This shade throws a desk lamp's light down and hides the bulb. Its top is clamped against the lamp holder's collar, 47.5 mm across, by a ring 46 mm across on the holder's 40 mm barrel, and its shoulder rests in the mouth of a cup 48 mm inside and 50 mm outside. The cup is earthed, and its rim must touch bare metal on the shoulder, to earth the shade too. From the clamped face, the longest bulb reaches 92.05 mm down and must not show below the rim; the usual one's globe, 60 mm across, is centred 57 mm down. With the rim 100 mm above a desk, the light coming straight from that centre must cover at least 500 mm. The clamping ring has finger wings reaching 39 mm from the axis at 39 mm down, with fingers around them. People lift the lamp by the shade (30 N). It is black outside, the bulb is a 9 W LED, and 40,000 are made yearly.

The depth comes from the longest bulb: 93 mm hides it with 0.9 mm to spare. The globe's centre is then 36 mm above the rim, and a 500 mm circle needs an opening of at least 131 mm. I make it 166 mm, which lights about 630 mm.

The top is flat, with a 40.5 mm hole for the barrel and a rounded shoulder 50 mm across to sit in the cup. Below it the throat opens in a bell to 172 mm, which leaves space for the ring's wings and for fingers.

The sheet is 0.6 mm DC01 steel. The rim is rolled 3 mm inward, which stiffens it where people grip and turns the raw edge inward.

That inward lip would trap a solid former, so the shade is spun on a split mandrel. It is coated black outside, and white inside to send more light down. The shoulder is masked where it meets the cup's rim, since paint there would cut the shade off from earth.

The model, in CadQuery:

```python
"""Shade."""

import math

import cadquery as cq

CUP_D = 50
SHADE_D, SHADE_H = 172, 93
SHADE_T = 0.6
SHADE_EDGE = 1.8
LIP_W, LIP_RISE = 3, 0.3  # the shade's rim is rolled inward
SHADE_THROAT, SHADE_SHOULDER = (26, -21, 35), (85.5, -56.5, 38)  # radius, height, blend
BARREL = 40


def right_of(direction):
    """The unit normal on the right of a direction in the sketch."""
    return direction.cross(cq.Vector(0, 0, 1)).normalized()


def sheet(corners, thickness):
    """The half section of a pressing, under a line of corners that runs outward from the axis."""
    points = [cq.Vector(c[0], c[1]) for c in corners]
    # points along the line, each with the normal towards the underside
    line = [(points[0], right_of(points[1] - points[0]))]
    for i in range(1, len(points) - 1):
        corner, radius = points[i], corners[i][2]
        u = (corner - points[i - 1]).normalized()
        v = (points[i + 1] - corner).normalized()
        half_turn = u.getAngle(v) / 2
        setback = radius * math.tan(half_turn)
        middle = corner + (v - u).normalized() * (radius / math.cos(half_turn) - radius)
        line += [
            (corner - u * setback, right_of(u)),
            (middle, right_of(u + v)),
            (corner + v * setback, right_of(v)),
        ]
    line.append((points[-1], right_of(points[-1] - points[-2])))

    top = [p for p, n in line]
    under = [p + n * thickness for p, n in line]

    half = cq.Workplane("XZ").moveTo(under[0].x, under[0].y)
    for side in (top, under[::-1]):
        half = half.lineTo(side[0].x, side[0].y)
        for i in range(1, len(side) - 1, 3):
            start, middle, end = side[i:i + 3]
            half = half.lineTo(start.x, start.y).threePointArc(
                (middle.x, middle.y), (end.x, end.y)
            )
        half = half.lineTo(side[-1].x, side[-1].y)
    return half.close()


SHADE_HOLE = BARREL + 0.5
SHADE_LINE = [(SHADE_HOLE / 2, 0), (CUP_D / 2, 0, SHADE_EDGE), SHADE_THROAT, SHADE_SHOULDER,
              (SHADE_D / 2, LIP_RISE - SHADE_H, SHADE_EDGE), (SHADE_D / 2 - LIP_W, -SHADE_H)]

shade = sheet(SHADE_LINE, SHADE_T).revolve(360, (0, 0, 0), (0, 1, 0))

result = shade
```
